We need the driven gear of a robot's roll drive. It turns the hollow input shaft of a strain wave reducer.

Measure backward from the gear case's joint plane. The driving pinion has 36 teeth of module 1, pressure angle 20°, each cut 0.06 thin, and lies between 8 and 16 behind the plane, on an axis 45 mm from ours. The hollow shaft is 25 across, with a low key 4 wide whose top stands 14 from the axis. The gear room is 61.5 across and ends 19 behind the plane, with a fillet of 6 at its floor; the reducer begins 2 ahead of the plane.

The motor's limit puts 0.96 N·m on this gear, at up to 2,830 rpm and with constant reversing. It runs in grease. Backlash shows up at the welding torch, so keep it small. It must be possible to fix the gear along the shaft from the side. Quantity: 3,000 a year.

With 45 between the axes and 36 teeth on the pinion, the wheel needs 90 − 36 = 54 teeth, a reduction of 1.5. It is 56 over the teeth, which clears the room's wall by nearly 3 and the fillet at its floor by nearly 2.

The tooth force is only 0.96 / 0.027 = 36 N, so strength doesn't set the width. The face matches the pinion's 8. Wear and backlash matter more. The blank is turned in 42CrMo4 and hobbed, the teeth are hardened, and the bore is then ground. Each tooth is cut 0.06 thin, like the pinion's, which gives a backlash of 0.12 at the pitch circle.

A hub 38 across fills the 8 mm between the teeth and the joint plane, and stops 2 short of the reducer. Its keyway reaches 14.2 from the axis and leaves 4.8 of metal over the key. An M4 set screw, a quarter turn from the key, holds the wheel along the shaft. The key alone carries the torque.

The model, in build123d:

```python
"""Roll wheel. z runs forward along the shaft's axis; the gear case's joint plane is at z = 135."""

import math
from collections import namedtuple
from build123d import *

LEAD_IN = 0.5


def polar(r, angle, at=(0, 0)):
    return at[0] + r * math.cos(math.radians(angle)), at[1] + r * math.sin(math.radians(angle))


def spot(axis, level, at=(0, 0)):
    """The point at that level along an axis; at gives its other two coordinates, in the order x, y, z."""
    place = list(at)
    place.insert("XYZ".index(axis[-1]), level)
    return Vector(*place)


def way(side):
    return spot(side, -1 if side[0] == "-" else 1)


def facing(side, level, at=(0, 0), spin=0):
    """The place of a round piece whose own z points to that side."""
    return Plane(spot(side, level, at), x_dir=(0, 1, 0) if side[-1] == "X" else (1, 0, 0), z_dir=way(side)).location * Rot(0, 0, spin)


def rod(d, axis, a, b, at=(0, 0), d_end=None):
    plane = Plane(facing(("+" if b > a else "-") + axis[-1], a, at))
    return Solid.make_cone(d / 2, d_end / 2, abs(b - a), plane) if d_end else Solid.make_cylinder(d / 2, abs(b - a), plane)


def block(x0, x1, y0, y1, z0, z1, r=0):
    solid = Solid.make_box(x1 - x0, y1 - y0, z1 - z0, Plane((x0, y0, z0)))
    return solid.fillet(r, solid.edges()) if r else solid


def outline(points, r=0):
    face = Face(Wire.make_polygon(points))
    return face.fillet_2d(r, face.vertices()) if r else face


def oblong(u0, u1, v0, v1, r=0):
    """A rectangle with round corners, or a slot if r is half its width."""
    if r and min(u1 - u0, v1 - v0) <= 2 * r:
        a, b = Vector(u0 + r, v0 + r), Vector(u1 - r, v1 - r)
        ahead = (b - a).normalized() * r
        left = Vector(-ahead.Y, ahead.X)
        return Face(Wire([Edge.make_line(a - left, b - left), Edge.make_three_point_arc(b - left, b + ahead, b + left),
                          Edge.make_line(b + left, a + left), Edge.make_three_point_arc(a + left, a - ahead, a - left)]))
    return outline([(u0, v0), (u1, v0), (u1, v1), (u0, v1)], r)


def laid(shape, axis, level):
    return Pos(spot(axis, level)) * {"X": Plane.YZ, "Y": Plane.XZ, "Z": Plane.XY}[axis[-1]].location * shape


def prism(face, axis, a, b, draft=0, edge=0):
    """A face drawn from level a to level b, narrowing by draft, with its far edge rounded."""
    face, run = laid(face, axis, a), spot(axis, b - a)
    face = face if face.normal_at().dot(run) > 0 else -face
    solid = Solid.extrude_taper(face, run, draft) if draft else Solid.extrude(face, run)
    return solid.fillet(edge, solid.faces().sort_by(Axis((0, 0, 0), run))[-1].edges()) if edge else solid


def spun(profile):
    """A solid of revolution about z from (diameter, z) corners; a third number rounds the corner."""
    face = outline([(d / 2, z) for d, z, *_ in profile])
    for d, z, r in (corner for corner in profile if len(corner) == 3):
        face = face.fillet_2d(r, [face.vertices().sort_by_distance((d / 2, z))[0]])
    return Solid.revolve(Plane.XZ.location * face, 360, Axis.Z)


Pocket = namedtuple("Pocket", "name side box r top floor tilt", defaults=(None,))  # box is (u0, u1, v0, v1)
LeadIn = namedtuple("LeadIn", "name side at d top tilt", defaults=(None,))  # of a seat that is bored from the other side
Holes = namedtuple("Holes", "name side points d top depth kind tilt", defaults=("drill", None))  # drill, blind, flat, ream, tap, tap through


def removed(cut):
    """The solids that a machined feature takes away."""
    out = -1 if cut.side[0] == "-" else 1
    if isinstance(cut, Holes) and cut.kind == "blind":
        solids = [facing(cut.side, cut.top, at) * spun([(0, -cut.depth - 0.3 * cut.d), (cut.d, -cut.depth), (cut.d, 0), (0, 0)]) for at in cut.points]
    elif isinstance(cut, Holes):
        solids = [rod(cut.d, cut.side, cut.top, cut.top - out * cut.depth, at) for at in cut.points]
    elif isinstance(cut, LeadIn):
        solids = [rod(cut.d + 2 * LEAD_IN, cut.side, cut.top, cut.top - out * LEAD_IN, cut.at, d_end=cut.d)]
    elif isinstance(cut, Pocket):
        solids = [prism(oblong(*cut.box, cut.r), cut.side, cut.top, cut.floor)]
    else:
        deep = abs(cut.top - cut.floor)
        mouth = [(cut.d, -LEAD_IN), (cut.d + 2 * LEAD_IN, 0)] if cut.fit and not cut.sharp else [(cut.d, 0)]
        solids = [facing(cut.side, cut.top, cut.at) * spun([(0, -deep), (cut.d, -deep), *mouth, (0, 0)])]
    return [Rot(*cut.tilt).inverse() * solid for solid in solids] if cut.tilt else solids


def machine(cuts):
    """Takes the features from the part that is being built."""
    for cut in cuts:
        add(removed(cut), mode=Mode.SUBTRACT, clean=False)


KEYS = {8: (2, 4.8), 14: (5, 9), 19: (6, 12), 25: (4, 14)}
KEY_PLAY = 0.2
CASING_FRONT = 135
ROLL_MODULE = 1
WHEEL_TEETH = 54
GEAR_FROM = 119
GEAR_WIDTH = 8
BACKLASH = 0.06
HOLLOW_SHAFT = (25, 19)
Turned = namedtuple("Turned", "outer inner cuts", defaults=((), ()))
BREAK = 0.3  # chamfer at every outside corner, as a lead-in


def chamfered(lands, inward):
    """The corners of a row of lands, with each corner that stands out broken. inward: 1 for an outside, -1 for a bore."""
    points = []
    for k, (d, a, b) in enumerate(lands):
        before, after = (k == 0 or (d - lands[k - 1][0]) * inward > 1), (k == len(lands) - 1 or (d - lands[k + 1][0]) * inward > 1)
        edge = min(BREAK, (b - a) / 3)
        points += [(d - 2 * edge * inward, a), (d, a + edge)] if before else [(d, a)]
        points += [(d, b - edge), (d - 2 * edge * inward, b)] if after else [(d, b)]
    return points


def half_section(piece):
    bore = chamfered(piece.inner, -1) if piece.inner else [(0, piece.outer[0][1]), (0, piece.outer[-1][2])]
    return outline([(d / 2, z) for d, z in chamfered(piece.outer, 1) + bore[::-1]])


def set_screw_hole(d, z, hub, bore):
    """A key on +x carries each hub's torque; this screw only keeps the hub in its place."""
    return Holes("set screw", "+Y", [(0, z)], d, hub / 2, (hub - bore) / 2 + 1, "tap through")


def keyway(shaft, a, b):
    wide, high = KEYS[shaft]
    return block(0, high + KEY_PLAY, -wide / 2, wide / 2, a, b)


def tooth_half_angle(module, teeth, r):
    """Half of an involute tooth at radius r, in radians; 20 degrees of pressure angle."""
    pitch, involute = module * teeth / 2, lambda a: math.tan(a) - a
    base = pitch * math.cos(math.radians(20))
    return (math.pi * module / 2 - BACKLASH) / (2 * pitch) + involute(math.radians(20)) - involute(math.acos(min(base / r, 1)))


def tooth_gaps(module, teeth, a, b):
    pitch = module * teeth / 2
    radii = [pitch + module * h for h in (-1.25, -0.6, 0.2, 1.1)]
    flank = [Vector(polar(r, 180 / teeth - math.degrees(tooth_half_angle(module, teeth, r)))) for r in radii]
    other = [Vector(p.X, -p.Y) for p in flank]
    gap = Face(Wire([Edge.make_spline(flank), Edge.make_line(flank[-1], other[-1]), Edge.make_spline(other), Edge.make_line(other[0], flank[0])]))
    return [Rot(0, 0, 360 * (k + 0.5) / teeth) * prism(gap, "Z", a, b) for k in range(teeth)]


GEAR_TO = GEAR_FROM + GEAR_WIDTH
WHEEL_SET = GEAR_TO + 4
ROLL_WHEEL = Turned([(ROLL_MODULE * (WHEEL_TEETH + 2), GEAR_FROM, GEAR_TO), (38, GEAR_TO, CASING_FRONT)], [(HOLLOW_SHAFT[0], GEAR_FROM, CASING_FRONT)],
                    [set_screw_hole(4, WHEEL_SET, 38, HOLLOW_SHAFT[0])])
piece = ROLL_WHEEL
hollows = [*tooth_gaps(ROLL_MODULE, WHEEL_TEETH, GEAR_FROM, GEAR_TO), keyway(HOLLOW_SHAFT[0], GEAR_FROM, CASING_FRONT)]

with BuildPart() as part:
    with BuildSketch(Plane.XZ):
        add(half_section(piece))
    revolve(axis=Axis.Z)
    if hollows:
        add(hollows, mode=Mode.SUBTRACT)
    machine(piece.cuts)

result = part.part
```
